Four 8 mm steel balls in this cage snap behind a toolholder's pull stud and hold the tool. All depths are from the holder's gauge line, toward the tail. The stud has a 10 mm neck and a 15 mm knob, whose 45° shoulder has its outer edge at 93.4 mm.

The body offers a 24.6 mm bore ending in a flat seat at 83.5 mm, then a room 46.8 mm square with 7.9 mm corners. A cover closes the cage at 94.5 mm, and two 4.2 mm screws pass through 18.5 mm either side of the axis. Each ball has a spring 7.8 mm across, 21 mm free, 5 N/mm, which must press with about 30 N at rest and not get shorter than 10 mm.

Pulling a tool out loads the cage with up to 350 N toward the mouth. Coolant may wash out the grease. 30,000 a year.

Between a 45° shoulder and its channel a ball wedges from a friction of tan 22.5° = 0.41. Acetal stays near 0.2 even dry, so the cage is moulded in it.

The springs need length, and a 46 mm square has most of it on its diagonals. The channels, 8.2 mm wide, end 26.5 mm from the axis. That leaves each spring 14.7 mm at rest (31 N) and 12.2 mm over the knob.

Toward the axis each channel ends in a round cup with a 6.9 mm window. The ball cannot fall through, yet the four close to the stud's 10 mm neck.

The channels open toward the cover, so the mould needs no slides and each ball is simply laid in. Chamfers on the end walls lead the springs in.

A 24.3 mm spigot centres the cage, and a cone from 22 mm guides the knob into the 15.5 mm bore. Cells between the channels keep the walls even.

The model, in CadQuery:

```python
"""Ball cage. The channels are open toward the tail: each ball and spring is laid in by itself, and stays."""

import cadquery as cq
from math import hypot, radians, sqrt, tan

SHANK_L = 65.4
KNOB_D = 15
KNOB_AT = 28  # from the shank's end to the outer edge of the knob's shoulder
DRAFT = 0.6
CHAMFER = 0.5
CELL_R = 1
CAGE_W = 46  # square, so that long springs lie on its diagonals
CAGE_R = 7.5
CAGE_WALL = 2.2
CAGE_NOSE = -79.5
CAGE_SEAT = -83.5  # cut into the mould last, once first mouldings are gauged with a master holder
CAGE_FACE = -94.5
CAGE_FLOOR = 2.5
SPIGOT_D = 24.3  # centres the cage behind the cone
LEAD_D = 22
KNOB_BORE = 15.5  # level with the balls
COVER_BORE = 16.5
LEAD_END = CAGE_NOSE - (LEAD_D - KNOB_BORE) / 2 / tan(radians(30))
SCREW_SPAN = 37  # the pocket has a 30 mm roller behind the cover, and a driver passes it on either side
SCREW_HOLE = 4.6
SCREW_BOSS = 9
BALLS = 4
BALL_D = 8
CHANNEL_W = 8.2
CUP_AT = 9.2  # each channel ends in a round cup, whose window into the bore is 6.9 wide
LIP_AT = (CUP_AT**2 + (KNOB_BORE**2 - CHANNEL_W**2) / 4) / (2 * CUP_AT)
BALL_REST = LIP_AT + sqrt(LIP_AT**2 - (KNOB_BORE**2 - BALL_D**2) / 4)  # closes to the stud's 10 neck, so the whole shoulder is in reach
BALL_LIFT = 0.8  # on a seated stud; the balls stay on its shoulder with the holder from 0.5 proud to 0.8 deep
BALL_Z = -SHANK_L - KNOB_AT + KNOB_D / 2 - BALL_REST - BALL_LIFT + BALL_D / sqrt(2) - (CHANNEL_W - BALL_D) / 2
SPRING_TO = 26.5
SLOPE = tan(radians(DRAFT))
DIAGONALS = [(i + 0.5) * 360 / BALLS for i in range(BALLS)]


def turned(points):
    """The solid of a profile (radius, z) about the Z axis."""
    return cq.Workplane("XZ").polyline(points).close().revolve(360, (0, 0, 0), (0, 1, 0))


def turn(body, angle):
    """The body, turned about the Z axis."""
    return body.rotate((0, 0, 0), (0, 0, 1), angle)


def channel():
    """A channel along X, from the ball's cup to the wall behind the spring; widens toward the open face."""
    height = BALL_Z - CAGE_FACE
    grow = height * SLOPE
    side, end = CHANNEL_W / 2 + grow, SPRING_TO + grow
    return (
        cq.Workplane("XY", origin=(0, 0, CAGE_FACE))
        .moveTo(CUP_AT, side)
        .threePointArc((CUP_AT - side, 0), (CUP_AT, -side))
        .lineTo(end, -side)
        .lineTo(end, side)
        .close()
        .extrude(height, taper=DRAFT)
    )


def groove():
    """The round floor of a channel and its cup, along X."""
    r = CHANNEL_W / 2
    return (
        cq.Workplane("XZ", origin=(0, 0, BALL_Z))
        .moveTo(CUP_AT - r, 0)
        .threePointArc((CUP_AT - r / sqrt(2), -r / sqrt(2)), (CUP_AT, -r))
        .lineTo(SPRING_TO, -r)
        .lineTo(SPRING_TO, 0)
        .close()
        .revolve(360, (0, 0, 0), (1, 0, 0))
    )


def cage_cell(height, with_boss):
    """The cell between two channels, on the +X side; widens toward the open face."""
    grow = height * SLOPE
    wall = CAGE_W / 2 - CAGE_WALL + grow
    rib = CHANNEL_W / 2 + CAGE_WALL - grow
    ring = COVER_BORE / 2 + CAGE_WALL - grow
    boss = SCREW_BOSS / 2 - grow
    corner = wall - sqrt(2) * rib
    along = sqrt(ring**2 - rib**2)
    x, y = (along + rib) / sqrt(2), (along - rib) / sqrt(2)  # where the rib meets the ring

    outline = cq.Workplane("XY").moveTo(x, -y).lineTo(wall, -corner)
    if with_boss:
        half = sqrt(boss**2 - (wall - SCREW_SPAN / 2) ** 2)
        outline = outline.lineTo(wall, -half).threePointArc((SCREW_SPAN / 2 - boss, 0), (wall, half))
    outline = outline.lineTo(wall, corner).lineTo(x, y).threePointArc((ring, 0), (x, -y)).close()

    plan = cq.Sketch().face(outline.val()).vertices().fillet(CELL_R + grow)
    return cq.Workplane("XY", origin=(0, 0, CAGE_FACE)).placeSketch(plan).extrude(height, taper=DRAFT)


spigot, bore, hole, floor = SPIGOT_D / 2, KNOB_BORE / 2, SCREW_HOLE / 2, CAGE_SEAT - CAGE_FLOOR

# the square plate, with the spigot on it
square = cq.Sketch().rect(CAGE_W, CAGE_W).vertices().fillet(CAGE_R)
cage = (
    cq.Workplane("XY", origin=(0, 0, CAGE_FACE))
    .placeSketch(square)
    .extrude(CAGE_SEAT - CAGE_FACE, taper=DRAFT)
    .union(turned([(0, CAGE_SEAT), (spigot, CAGE_SEAT), (spigot - (CAGE_NOSE - CAGE_SEAT) * SLOPE, CAGE_NOSE), (0, CAGE_NOSE)]))
    .faces(">Z")
    .edges()
    .chamfer(CHAMFER)
)

# cells between the channels, two of them around the screw bosses
plain_cell = cage_cell(floor - CAGE_FACE, False)
screw_cell = cage_cell(floor - CAGE_FACE, True)
for angle in (0, 180):
    cage = cage.cut(turn(plain_cell, angle)).cut(turn(screw_cell, angle + 90))

# channels for balls and springs
ball_channel, ball_groove = channel(), groove()
for angle in DIAGONALS:
    cage = cage.cut(turn(ball_channel, angle)).cut(turn(ball_groove, angle))

# bore and its lead
cage = cage.cut(turned([(0, CAGE_NOSE), (LEAD_D / 2, CAGE_NOSE), (bore + (BALL_Z - LEAD_END) * SLOPE, LEAD_END),
                        (bore + (BALL_Z - CAGE_FACE) * SLOPE, CAGE_FACE), (0, CAGE_FACE)]))

# screw holes
screw = turned([(0, CAGE_SEAT), (hole, CAGE_SEAT), (hole + (CAGE_SEAT - CAGE_FACE) * SLOPE, CAGE_FACE), (0, CAGE_FACE)])
for side in (1, -1):
    cage = cage.cut(screw.translate((0, side * SCREW_SPAN / 2, 0)))

cage = (
    cage.faces("<Z")
    .edges("%LINE")
    .filter(lambda edge: abs(hypot(edge.Center().x, edge.Center().y) - SPRING_TO) < CHAMFER)
    .chamfer(CHAMFER)  # leads the springs in
)

result = cage
```
